Carries the left hip actuator of a 10 kg jumping robot and ties it to the trunk. Datum: hip axis; x back, y up, w outward from the robot's middle, mm.

- Actuator: Ø95, w 41 to 117, enters from inboard; Ø72 pilot, 6 long; eight M4 on Ø84; Ø60 output turns. 40 N m peak.
- Trunk side at w 56: M4 threads at (-51, 49), (120, 45), (-50, -27). The first and third have 6 mm dowel holes.
- Trunk's deck: y 54 to 58, out to w 56. Its beam holds the third thread; its floor has an M4 thread from below at (-118, -26), w 24.
- Guide link: forks round an eye at (75, 75), w 84 to 124; 8 mm pin, two 608 bearings; pulls with 800 N.
- Shank's stop pad strikes from below the hip, w 110 to 130, with 250 N.
- Ø12.5 hoop ends at (-128, -25), w 58, and (135.5, 58), w 65, each with an M4 thread from below.
- Wheel controller: four M3 on 52 x 51, centred (-13, 84), w 63.5.
- Adapter tray: M3 screw from above at (23.5, 113.5), w 62.5.
- Guards the front in falls, to w 0.
- Indoors; 5 a year.

One piece has to hold the actuator, the link's pivot and the trunk joint in line, at five a year. I sinter it in PA12 and bore what must be accurate.

The actuator slides into a Ø102 tube with a 3.1 mm wall, against a 9 mm flange. A bored 72.05 mm seat centres it. Steel sleeves go under its eight screws, so that the clamping load does not rest on nylon.

The three trunk holes are reamed to 5.97 mm and grip 6 mm steel sleeves. The two front ones, 76 mm apart, locate the frame: 40 N m puts 526 N on each, about 11 MPa over 6 x 8 mm.

The link's eye stands on four struts of 9 and 12 mm, joined by two webs. Its bearing seats are bored 0.09 mm tight.

The tube's plain underside takes the stop pad. A windowed wall carries the controller, and a 12 mm rail curves round the front to the middle.

The model, in CadQuery:

```python
"""Left hip frame."""

import math
import cadquery as cq

PIN_REACH, PIN_ANGLE = 106, 45  # pin joint, from the hip


def polar(radius, angle, about=(0, 0)):
    return about[0] + radius * math.cos(math.radians(angle)), about[1] + radius * math.sin(math.radians(angle))


PIN_JOINT = polar(PIN_REACH, PIN_ANGLE)
INSERT_LONG = {2: 4, 2.5: 4, 3: 5, 4: 8}  # brass heat-set inserts
B608 = (8, 22, 7, 12.5, 18)  # bore, outside, width, inner ring, housing shoulder
LEAD_IN = 0.5
TIGHT = 0.09
FLOAT = 0.3
LIMITER_D, WASHER = {4: 6, 5: 7}, (4.3, 9, 0.8)  # steel sleeves and M4 washers under the loaded screws
SEAM = 1  # between sintered pieces that meet end to end
BOSS_D = 31
EYE = (84, 124)
WAIST = 12.8
ACTUATOR_D, ACTUATOR_W = 95, (41, 55, 117)  # rear face, seam of the driver cover, mounting face
ACTUATOR_PILOT = (72, 123)
PILOT_SEAT = (ACTUATOR_PILOT[0] + 0.05, ACTUATOR_PILOT[1] - ACTUATOR_W[2] + 0.6)  # bored in the hip frame: diameter, depth
ACTUATOR_SCREWS, ACTUATOR_SEAT = [polar(42, 22.5 + 45 * k) for k in range(8)], 122
OUTPUT_D = 60
TUBE_D, TUBE_W = 102, (78, 126)
EAR = [(-46, 12, 1), (-55, 42, 2), (-8, 50, 1)]
FIN = [(-7, 48), (-4, 57.5, 1), (21, 45)], 118, 123  # on top of the tube: outline, faces
BROW = (33, 48, 2.5), (80, 135)  # a swell of the flange over the output: radii and height; angles
LUG_STRUTS = [((8, 47), (71, 82), 9), ((45, 15), (73, 72), 12)]  # root, tip, diameter
LUG_GUSSET = [(20, 57), (72, 57), (72, 67), (54, 68, 18), (42, 90), (20, 90)]  # from the shelf into the lug's inner web: along, outward
LUG_SHIELD = [(50, 60), (85, 60, 4), (85, 80, 5), (74, 90), (50, 90)], 54, 57  # a shield before the guide link's inner cheek: up, outward; faces
RAIL_D = 12
RAIL = [(-131, -34, 40), (-128, -33, 58), (-116, -29, 78), (-94, -25, 95), (-66, -19, 105), (-44, -14, 108)]
TRUNK_W = 56
DECK_Z = (54, 58)
FLOOR_Z = (-26, -23)
SHELF_Z, SHELF_W = 50, 44
FRAME_SCREWS, FRAME_SEAT = [(-51, 49), (120, 45), (-50, -27)], 64  # they draw each hip frame against the trunk's side
FRAME_GRIP = 5.97  # the reamed holes in the hip frame, in which the sleeves are tight
BEAM_BRACKET, BEAM_BLEND = [(-47, -6), (-56.5, -18, 4), (-56.5, -33.5, 6), (-30, -33.5)], (132, 104)  # outline; cone that blends it into the tube
FLOOR_SCREW, FLOOR_PAD = (-118, 24), 4  # along, outward
SIDE_WALL, SHELF_FRONT = (-43.5, 19, 113.5, 58.5, 61.5), -48  # front, back, top, faces
TRAY_SCREW, TRAY_POST = (23.5, 62.5), 9  # on a post behind each side wall: along, outward
HOOP_D = 12.5
HOOP_FOOT = (-128, -25)
HOOP_TAIL = (135.5, DECK_Z[1])
HOOP_W, HOOP_LEAN = 60, 0.08  # at the hip's height; the hoops part toward the top
HOOP_SEAT, HOOP_HOLE = 8, 4.8  # the holes are coarse, since the two M4 screws stand far apart
DRIVER_AT = (-13, 84)
DRIVER_W = 63.5
DRIVER_SCREWS = [(DRIVER_AT[0] + y, DRIVER_AT[1] + z) for y in (-26, 26) for z in (-25.5, 25.5)]


def rod(start, end, d):
    """A round bar between two points."""
    way = cq.Vector(end) - cq.Vector(start)
    return cq.Workplane(cq.Plane(start, normal=way)).circle(d / 2).extrude(way.Length)


def bosses(places, w0, w1, d):
    """Round bosses or holes that run outward."""
    return cq.Workplane("XY", origin=(0, 0, w0)).pushPoints(places).circle(d / 2).extrude(w1 - w0)


def block(xs, ys, zs, r=0):
    """A block between three pairs of limits; r rounds its edges along Z."""
    body = (
        cq.Workplane("XY")
        .box(xs[1] - xs[0], ys[1] - ys[0], zs[1] - zs[0], centered=False)
        .translate((xs[0], ys[0], zs[0]))
    )
    return body.edges("|Z").fillet(r) if r else body


def outline(points):
    """A sketch from its corners, each with or without a radius."""
    sketch = cq.Sketch().face(cq.Wire.makePolygon([cq.Vector(p[0], p[1], 0) for p in points], close=True))
    for x, y, r in (p for p in points if len(p) > 2):
        sketch = sketch.reset().vertices(cq.selectors.NearestToPointSelector((x, y, 0))).fillet(r)
    return sketch.reset()


def prism(points, w0, w1, plane="XY"):
    return cq.Workplane(plane).workplane(offset=w0).placeSketch(outline(points)).extrude(w1 - w0)


def turned(profile, origin=(0, 0, 0), axis=(0, 0, 1)):
    """A profile of (diameter, height) turned about an axis."""
    base = cq.Plane(origin, normal=axis)
    section = cq.Plane(origin, xDir=base.xDir, normal=base.yDir * -1)
    return (
        cq.Workplane(section)
        .placeSketch(outline([(p[0] / 2, *p[1:]) for p in profile]))
        .revolve(360, (0, 0, 0), (0, 1, 0))
    )


def seat(at, into, d, depth, lead=LEAD_IN):
    """A flat-bottomed bore with a lead-in, from a point on a face."""
    return turned([(0, 0), (d + 2 * lead, 0), (d, lead), (d, depth), (0, depth)], at, into)


def insert_hole(at, into, size, more=1.5):
    return rod(at, cq.Vector(at) + cq.Vector(into) * (INSERT_LONG[size] + more), size + 1)


def bearing_eye(body, at, w0, w1):
    """Seats for two 608 bearings, each against a shoulder; from each a funnel leads into the waist."""
    for w, way, deep in ((w0, 1, B608[2] + FLOAT), (w1, -1, B608[2])):
        funnel = [(0, deep), (B608[4], deep), (B608[4], deep + 1), (WAIST + 2, deep + 1), (WAIST, deep + 2), (0, deep + 2)]
        body = body.cut(seat((*at, w), (0, 0, way), B608[1] - TIGHT, deep))
        body = body.cut(turned(funnel, (*at, w), (0, 0, way)))
    return body.cut(bosses([at], w0, w1, WAIST))


def hoop_w(z):
    return HOOP_W + HOOP_LEAN * z


def upright(y, w, z0, z1, d):
    return rod((y, z0, w), (y, z1, w), d)


def plan_block(ys, ws, zs, r=2):
    """A block with its upright edges rounded."""
    return block(ys, zs, ws).edges("|Y").fillet(r)


def make_hip_frame_left():
    w0, w1 = TUBE_W
    front, back, top, wall0, wall1 = SIDE_WALL
    foot, tail = (*HOOP_FOOT, hoop_w(HOOP_FOOT[1])), (*HOOP_TAIL, hoop_w(HOOP_TAIL[1]))
    low = FLOOR_Z[0] - FLOOR_PAD

    # Bracket from the tube to the trunk's beam.
    frame = prism(BEAM_BRACKET, TRUNK_W, BEAM_BLEND[1]).intersect(
        turned([(0, TRUNK_W), (BEAM_BLEND[0], TRUNK_W), (BEAM_BLEND[0], FRAME_SEAT), (TUBE_D - 2, BEAM_BLEND[1]), (0, BEAM_BLEND[1])])
    )

    # Tube and flange for the actuator.
    (r0, r1, high), (start, end) = BROW
    brow = (
        cq.Workplane("XZ")
        .polyline([(r0, w1), (r1, w1), (r0 + 1, w1 + high)])
        .close()
        .revolve(end - start, (0, 0, 0), (0, 1, 0))
        .rotate((0, 0, 0), (0, 0, 1), start)
    )
    frame = (
        frame.union(turned([(0, w0), (TUBE_D, w0, 1), (TUBE_D, w1, 1.5), (0, w1)]))
        .union(prism(EAR, ACTUATOR_W[2], w1 - 1.5))
        .union(prism(*FIN))
        .union(brow)
    )

    # Lug of the pin joint, on four struts and two webs.
    for start, end, d in LUG_STRUTS:
        for w in (EYE[0] + d / 2 + 1, EYE[1] - d / 2 - 1):
            frame = frame.union(rod((*start, w), (*end, w), d))
    for w in (EYE[0] + 5.5, sum(EYE) / 2):
        frame = frame.union(prism([LUG_STRUTS[0][0], LUG_STRUTS[1][0], LUG_STRUTS[1][1], LUG_STRUTS[0][1]], w - 1.5, w + 1.5))
    frame = frame.union(bosses([PIN_JOINT], *EYE, BOSS_D))

    # Shelf that reaches under the trunk's deck, with the wall for the wheel controller.
    shelf = [(SHELF_FRONT, TRUNK_W), (tail[0] + 7, TRUNK_W, 2), (tail[0] + 7, 72, 5), (100, 68), (45, 68, 15), (16, 112, 5), (SHELF_FRONT + 10, 112, 5), (SHELF_FRONT, 76, 5)]
    (y0, z0), (y1, z1), _ = FRAME_SCREWS
    frame = (
        frame.union(prism(shelf, -DECK_Z[0], -SHELF_Z, "XZ"))
        .union(plan_block((y0 + 7, y1 - 7), (SHELF_W, TRUNK_W + 4), (SHELF_Z, DECK_Z[0])))
        .union(block((y0 - 5.5, back + 1), DECK_Z, (TRUNK_W, wall1)))
        .union(block((back + 1, tail[0] + 5), DECK_Z, (TRUNK_W, 68)))
        .union(block((y0 - 5.5, y0 + 23), (z0 - 6, DECK_Z[0]), (TRUNK_W, FRAME_SEAT)))
        .union(block((y1 - 18, y1 + 11), (z1 - 6, DECK_Z[0]), (TRUNK_W, FRAME_SEAT), r=3))
    )
    for y in (-30, 24):
        frame = frame.union(block((y - 2, y + 2), (30, SHELF_Z), (62, 100)))
    frame = (
        frame.union(prism(LUG_GUSSET, -DECK_Z[1], 4 - SHELF_Z, "XZ"))
        .union(prism(*LUG_SHIELD, "YZ"))
        .union(block((front, back), (DECK_Z[0], top), (wall0, wall1), r=3))
        .cut(block((front + 12, back - 12), (DECK_Z[1] + 12, top - 12), (wall0, wall1), r=6))
        .union(bosses(DRIVER_SCREWS, wall0, DRIVER_W, 7))
    )
    for screw in DRIVER_SCREWS:
        frame = frame.cut(insert_hole((*screw, DRIVER_W), (0, 0, -1), 3, 0))
    frame = (
        frame.union(upright(*TRAY_SCREW, DECK_Z[0], top, TRAY_POST))
        .union(block((back - 3, TRAY_SCREW[0]), (DECK_Z[0], top), (wall0, wall1)))
        .cut(insert_hole((TRAY_SCREW[0], top, TRAY_SCREW[1]), (0, -1, 0), 3))
    )

    # Rail round the front; the two halves meet in the middle.
    path = cq.Edge.makeSpline([cq.Vector(*p) for p in RAIL], tangents=[cq.Vector(0, 0, 1), cq.Vector(1, 0.2, 0.1)])
    frame = (
        frame.union(cq.Workplane("XY", origin=RAIL[0]).circle(RAIL_D / 2).sweep(path))
        .union(bosses([RAIL[0][:2]], SEAM / 2, RAIL[0][2], RAIL_D))
        .union(turned([(0, -22), (RAIL_D - 2, -22), (RAIL_D + 4, -10), (RAIL_D + 14, 3), (0, 3)], RAIL[-1], path.tangentAt(1)))
    )

    # Pad under the trunk's floor; its hole is as coarse as the hoop's.
    y, w = FLOOR_SCREW
    frame = frame.union(plan_block((RAIL[0][0] + 2, y + 5.5), (w - 6, w + 6), (low, FLOOR_Z[0])))
    frame = frame.cut(upright(y, w, low, FLOOR_Z[0], HOOP_HOLE))

    # Seats for the hoop's ends.
    for (y, z, w), deep, d in ((foot, 10, HOOP_D + 1), (tail, 15, HOOP_D + 2)):
        frame = (
            frame.union(upright(y, w, z - deep, z, d))
            .cut(upright(y, w, z - 16, z - HOOP_SEAT, WASHER[1] + 0.6))
            .cut(upright(y, w, z - HOOP_SEAT, z, HOOP_HOLE))
        )

    # Bores.
    frame = (
        frame.cut(bosses([(0, 0)], SHELF_W, ACTUATOR_W[2], ACTUATOR_D + 0.8))
        .cut(seat((0, 0, ACTUATOR_W[2]), (0, 0, 1), *PILOT_SEAT))
        .cut(bosses([(0, 0)], ACTUATOR_W[2], w1, OUTPUT_D + 2))
        .cut(bosses(ACTUATOR_SCREWS, ACTUATOR_W[2], w1, LIMITER_D[4]))
        .cut(bosses(ACTUATOR_SCREWS, ACTUATOR_SEAT, w1 + high, 7.6))
    )
    for screw in FRAME_SCREWS:
        frame = frame.cut(seat((*screw, TRUNK_W), (0, 0, 1), FRAME_GRIP, FRAME_SEAT - TRUNK_W))
    frame = frame.cut(bosses(FRAME_SCREWS, FRAME_SEAT, w1, WASHER[1] + 0.6))
    return bearing_eye(frame, PIN_JOINT, *EYE)


result = make_hip_frame_left()
```
